A silicone bellows links the floating brush housing of our robot vacuum to the fixed dust box. Its neck sits in an opening of the chassis, and suction of up to 19 kPa tries to draw it in and pull it out. I need a piece that stops this from inside the bellows.

Datum is the front face of the chassis wall, measured rearward. The opening is 75.2 x 22.2 mm. The neck lines it with 1.6 mm of silicone, so it is 72 x 19 mm inside with 4 mm corners, and ends at 3.6 mm. Just ahead of the wall the bellows widens into a fold, 79.6 x 26.6 mm inside. Its skin, 0.7 mm thick, lies on the wall, and at the tightest place 3 mm are free in front of that.

The air comes through a 68 x 15 mm spout, so don't be narrower. The piece goes in from the front, by hand. 200,000 a year.

Against suction, a thin silicone neck holds in its opening only if something stiff backs it. So I press a short sleeve into the neck and clamp the silicone against the chassis.

The sleeve is 72.5 x 19.5 mm at its root, a quarter millimetre a side larger than the neck. With draft it squeezes the 1.6 mm wall by 0.17 to 0.25 mm, about an eighth. It ends level with the neck, at 3.6 mm, and a 0.5 mm chamfer leads it in.

A flange of 79 x 26 mm and 2 mm thick lies in the fold. It stops the sleeve from going through, and holds the fold's skin against the wall.

The sleeve's wall is about 1.6 mm, which leaves 69.2 x 16.2 mm for the air, more than the spout gives. The front edges are rounded with 0.8 mm, so that they do not cut the silicone or catch hair. ABS moulds this with one flat parting and no slides.

CAD program (CadQuery, mm):

```python
"""Bellows frame. z = 0 is the front face of the chassis wall and z counts forward, so the sleeve ends at z = -3.6; y points up, and the opening's centre is at x = 0, y = 44."""

import cadquery as cq

WALL = 2.0
RIB = 1.4
DRAFT = 1.0
RIB_CORNER = 0.8
SPOUT_W = 72
SPOUT_H = 19
SPOUT_Z = 44
FOLD_WALL = 0.7
INLET_T = 2.4
SEAL_FLANGE = 1.2
NECK_RIM, NECK_SQUEEZE = 3.5, 0.25  # flange and sleeve of the frame inside the bellows


def spout(more=0.0):
    return cq.Sketch().rect(SPOUT_W + 2 * more, SPOUT_H + 2 * more).vertices().fillet(4 + more)


def prism(sketch, z0, z1, draft=DRAFT):
    """The sketch at height z0, drawn to z1; it narrows on the way by the draft."""
    return cq.Workplane("XY", origin=(0, SPOUT_Z, z0)).placeSketch(sketch).extrude(z1 - z0, taper=draft)


front, back = FOLD_WALL + WALL, -INLET_T - SEAL_FLANGE

result = (
    prism(spout(NECK_RIM), FOLD_WALL, front)
    .union(prism(spout(NECK_SQUEEZE), FOLD_WALL, back))
    .faces("<Z")
    .edges()
    .chamfer(0.5)
    .cut(prism(spout(-RIB), back, front, -DRAFT))
    .faces(">Z")
    .edges()
    .fillet(RIB_CORNER)
)
```
